The frame of a small servo, carrying motor, sensor, board and gear supports. 5,000 a year. Millimetres; z from the servo's base, y along it from mid-length.
- Covers, 40.4×20.2, R1, meet it at z 2.8 and 23.3. Lower spigot 18.14 wide, upper opening 18.2, end centres y ±10. M2 screws on 15.2×35.4.
- Motor Ø16×18, y −10.75, face z 20.7, boss Ø6, M1.6 screws x ±5. Pinion Ø3.8 reaches z 24.4.
- First gear Ø16.9 stands at z 22.6 on a fixed Ø2 pin, y −1, bottom z 17.7.
- Bush Ø4, y −9.85, z 25.9–28.3, inside a turning Ø8.6 hat.
- Bearing bore 6, y 10, z 24.4–27.4, 345 N sideways.
- Sensor Ø13, y 10, face z 20.7: pilot Ø5, peg Ø1.2 at y 14.8, M1.6 screws x ±7.2, shaft Ø3.
- Board top z 9.2, 17.9 wide, y −1.25 to 18.95.
- Grommet 6×3 at the +y end, from z 2.8.

Press fits, a bearing boss and thin walls in one piece call for metal, so I mill it from 6061 bar and anodise it.

The bush sits over the rim of the first gear, and the motor pinion runs beneath it. I carry it on a 6.2 mm wide post that bridges the pinion. The gear then cannot drop in from above, so a channel 1.6 mm high lets it slide in sideways into a 17.3 mm nest, which centres it for the pin.

The pin hole is 5.9 mm deep, leaving 1 mm spare under the pin so that it can be pressed to a set height. The sensor bay's back wall thickens by 1.4 mm around it.

The bearing stands on a 5.98 mm boss with a 6.8 mm shoulder. At its foot, 345 N × 2.6 mm over 29 mm³ is 31 MPa; even if the channel's cut halves the section, 62 MPa is low for 6061.

Ledges 1 mm deep at both ends of the bay stop the board from above.

The part in CadQuery (millimetres):

```python
"""Middle case."""

import math
import cadquery as cq


def centres(module, pinion, wheel):
    return module * (pinion + wheel) / 2


FAST_MODULE, SLOW_MODULE = 0.3, 0.4  # the finest hob is module 0.3
MOTOR_PINION, FIRST_WHEEL = 10, 55  # teeth
FIRST_PINION, SECOND_WHEEL = 12, 47
THIRD_PINION, OUTPUT_WHEEL = 12, 43
OUTPUT_Y = 10
MIDDLE_Y = OUTPUT_Y - centres(SLOW_MODULE, THIRD_PINION, OUTPUT_WHEEL)
SECOND_Y = MIDDLE_Y - centres(FAST_MODULE, FIRST_PINION, SECOND_WHEEL)
MOTOR_Y = MIDDLE_Y - centres(FAST_MODULE, MOTOR_PINION, FIRST_WHEEL)
CASE_L, CASE_W, CASE_R = 40.4, 20.2, 1
LOWER_SEAM = 2.8
UPPER_SEAM = 23.3
LEAD_IN = 0.3
EDGE = 0.2
GROOVE_Z, GROOVE_PITCH, GROOVES, GROOVE_W, GROOVE_DEPTH = 19, 1.5, 3, 0.5, 0.25
SCREW_X, SCREW_Y = 15.2, 35.4
M2 = 2
M2_PITCH = 0.4
M2_THREAD_DEPTH, M2_DRILL_DEPTH = 6.5, 7.7
ROOM_W = 18.2
CEILING_Z = 33.8
REGISTER_H, REGISTER_PLAY = 1, 0.03  # a side
BEARING_BORE = 6
LOWER_BEARING_Z = 24.4
BOSS_D = BEARING_BORE - 0.02
SHOULDER_D = 6.8
PRESS = 0.01  # on the diameter
PIN_D, MIDDLE_PIN_L = 2, 18  # the first and third gears run on this pin, which stands fast in the deck
BUSH_SEAT_D = 4
BUSH_SEAT_DEPTH = 2.2
PIN_TOP_Z, PIN_SPARE = CEILING_Z + BUSH_SEAT_DEPTH - 0.3, 1  # the pin is pressed to this height; the spare depth under it takes up its length
MIDDLE_PIN_Z = PIN_TOP_Z - MIDDLE_PIN_L
MOTOR_BOSS_D = 6
MOTOR_PCD = 10
M16 = 1.6
M16_CLEAR = 1.8
M16_BORE = 3.4
POT_EAR_X = 14.4
POT_PILOT_D = 5
POT_PEG_Y = 4.8
PEG_HOLE_D = 1.25
DECK_Z, DECK_W = 20.7, 16.4  # underside of the gear deck, and its width inside the register
MOTOR_POCKET_D, PILOT_DEPTH, PILOT_PLAY = 16.1, 0.9, 0.03
MOTOR_SCREW_Z = 21.9
POST_D, POST_Z, PINION_ROOM_D = 6.2, 28.1, 4.2
NEST_D, NEST_Z, WINDOW_H = 17.3, 22.6, 1.6  # the first gear slides in under post and boss, and drops into a nest that centres it for its pin
BOSS_Z, POT_HOLE_D = 27.2, 3.2
RECESS_Z = 4.3
BAY_Y, BAY_R, LEDGE = -1.4, 3.1, 1
SHELF_Z, SHELF_W = 14.5, 1.4  # the bay's back wall thickens round the middle pin
BOARD_Z = 8.2
BOARD_T = 1
NOTCH_W, NOTCH_H = 6, 3

CORNERS = [(i * SCREW_X / 2, j * SCREW_Y / 2) for i, j in ((1, 1), (-1, 1), (-1, -1), (1, -1))]
MOTOR_SCREWS = [(side * MOTOR_PCD / 2, MOTOR_Y) for side in (1, -1)]
POT_SCREWS = [(side * POT_EAR_X / 2, OUTPUT_Y) for side in (1, -1)]
GROOVE_LEVELS = [GROOVE_Z + k * GROOVE_PITCH for k in range(GROOVES)]


def level(z):
    return cq.Workplane("XY", origin=(0, 0, z))


def cylinders(points, diameter, bottom, top):
    return level(bottom).pushPoints(points).circle(diameter / 2).extrude(top - bottom)


def case_block(bottom, top, inset=0):
    return (
        level(bottom)
        .rect(CASE_W - 2 * inset, CASE_L - 2 * inset)
        .extrude(top - bottom)
        .edges("|Z")
        .fillet(CASE_R - inset)
    )


def oval(bottom, top, width, back=-OUTPUT_Y, front=OUTPUT_Y):
    """Two half circles, centred at y = back and y = front."""
    return (
        level(bottom)
        .center(0, (back + front) / 2)
        .slot2D(front - back + width, width, 90)
        .extrude(top - bottom)
    )


def bay(bottom, top, short=0, shelf=0):
    """The electronics bay: short takes that much off each end, shelf off the back."""
    half, back, centre = ROOM_W / 2, BAY_Y + short + shelf, OUTPUT_Y - short
    return (
        level(bottom)
        .moveTo(-half, centre)
        .lineTo(-half, back)
        .lineTo(half, back)
        .lineTo(half, centre)
        .threePointArc((0, centre + half), (-half, centre))
        .close()
        .extrude(top - bottom)
        .edges("|Z")
        .edges("<Y")
        .fillet(BAY_R)
    )


def tapped_hole(size, pitch, thread, drilled):
    """A blind tapped hole from the origin down -z, with the drill's point."""
    core = (size - pitch) / 2
    return (
        cq.Workplane("XZ")
        .polyline([(0, 0), (size / 2, 0), (size / 2, -thread), (core, -thread), (core, -drilled), (0, -drilled - core / math.tan(math.radians(70)))])
        .close()
        .revolve(360, (0, 0), (0, 1))
    )


case = case_block(LOWER_SEAM, UPPER_SEAM)
for z in GROOVE_LEVELS:
    bottom, top = z - GROOVE_W / 2, z + GROOVE_W / 2
    case = case.cut(case_block(bottom, top, -1).cut(case_block(bottom, top, GROOVE_DEPTH)))

# gear deck: register for the cover, post over the motor, boss for the lower bearing
register = (
    oval(UPPER_SEAM, UPPER_SEAM + REGISTER_H, ROOM_W - 2 * REGISTER_PLAY)
    .faces(">Z").edges().chamfer(LEAD_IN)
    .cut(oval(UPPER_SEAM, UPPER_SEAM + REGISTER_H, DECK_W))
)
post = (
    oval(UPPER_SEAM, POST_Z, POST_D, MOTOR_Y, SECOND_Y)
    .faces(">Z").edges().chamfer(LEAD_IN)
    .faces(">Z").workplane(origin=(0, SECOND_Y, POST_Z))
    .cskHole(BUSH_SEAT_D, BUSH_SEAT_D + 2 * LEAD_IN, 90, BUSH_SEAT_DEPTH)
)
shoulder = cylinders([(0, OUTPUT_Y)], SHOULDER_D, UPPER_SEAM, LOWER_BEARING_Z)
boss = cylinders([(0, OUTPUT_Y)], BOSS_D, UPPER_SEAM, BOSS_Z).faces(">Z").edges().chamfer(LEAD_IN)
case = case.union(register).union(post).union(shoulder).union(boss)

# channel, nest and pin hole of the first gear
case = (
    case
    .cut(level(UPPER_SEAM).center(0, MIDDLE_Y).rect(CASE_W, NEST_D).extrude(WINDOW_H))
    .cut(cylinders([(0, MIDDLE_Y)], NEST_D, NEST_Z, UPPER_SEAM))
    .copyWorkplane(cq.Workplane("XY", origin=(0, MIDDLE_Y, NEST_Z)))
    .cskHole(PIN_D - PRESS, PIN_D + 2 * EDGE, 90, NEST_Z - MIDDLE_PIN_Z + PIN_SPARE)
)

# from below: register, motor pocket, electronics bay with its ledges, notch for the grommet
case = (
    case
    .cut(oval(LOWER_SEAM, RECESS_Z, ROOM_W))
    .faces("<Z").wires(cq.selectors.LengthNthSelector(0)).edges().chamfer(EDGE)
)
case = (
    case
    .cut(cylinders([(0, MOTOR_Y)], MOTOR_POCKET_D, RECESS_Z, DECK_Z))
    .cut(cylinders([(0, MOTOR_Y)], MOTOR_BOSS_D + PILOT_PLAY, RECESS_Z, DECK_Z + PILOT_DEPTH))
    .cut(cylinders([(0, MOTOR_Y)], PINION_ROOM_D, RECESS_Z, UPPER_SEAM + WINDOW_H))
    .edges(cq.selectors.NearestToPointSelector((0, MOTOR_Y, RECESS_Z))).chamfer(EDGE)
)
case = (
    case
    .cut(bay(RECESS_Z, BOARD_Z + BOARD_T))
    .cut(bay(RECESS_Z, SHELF_Z, LEDGE))
    .cut(bay(SHELF_Z, DECK_Z, LEDGE, SHELF_W))
    .cut(cylinders([(0, OUTPUT_Y)], POT_PILOT_D + PILOT_PLAY, DECK_Z, DECK_Z + PILOT_DEPTH))
    .cut(cylinders([(0, OUTPUT_Y)], POT_HOLE_D, DECK_Z, BOSS_Z))
    .cut(cylinders([(0, OUTPUT_Y + POT_PEG_Y)], PEG_HOLE_D, DECK_Z, UPPER_SEAM))
    .cut(level(LOWER_SEAM).center(0, CASE_L / 2).rect(NOTCH_W, NOTCH_W).extrude(NOTCH_H))
)

# screw holes
case = (
    case
    .cut(cylinders(MOTOR_SCREWS, M16_CLEAR, DECK_Z, MOTOR_SCREW_Z))
    .cut(cylinders(MOTOR_SCREWS, M16_BORE, MOTOR_SCREW_Z, POST_Z))
    .cut(cylinders(POT_SCREWS, M16, DECK_Z, BOSS_Z))
)
hole = tapped_hole(M2, M2_PITCH, M2_THREAD_DEPTH, M2_DRILL_DEPTH)
upward_hole = hole.rotate((0, 0, 0), (1, 0, 0), 180)
for x, y in CORNERS:
    case = case.cut(hole.translate((x, y, UPPER_SEAM))).cut(upward_hole.translate((x, y, LOWER_SEAM)))

result = case
```
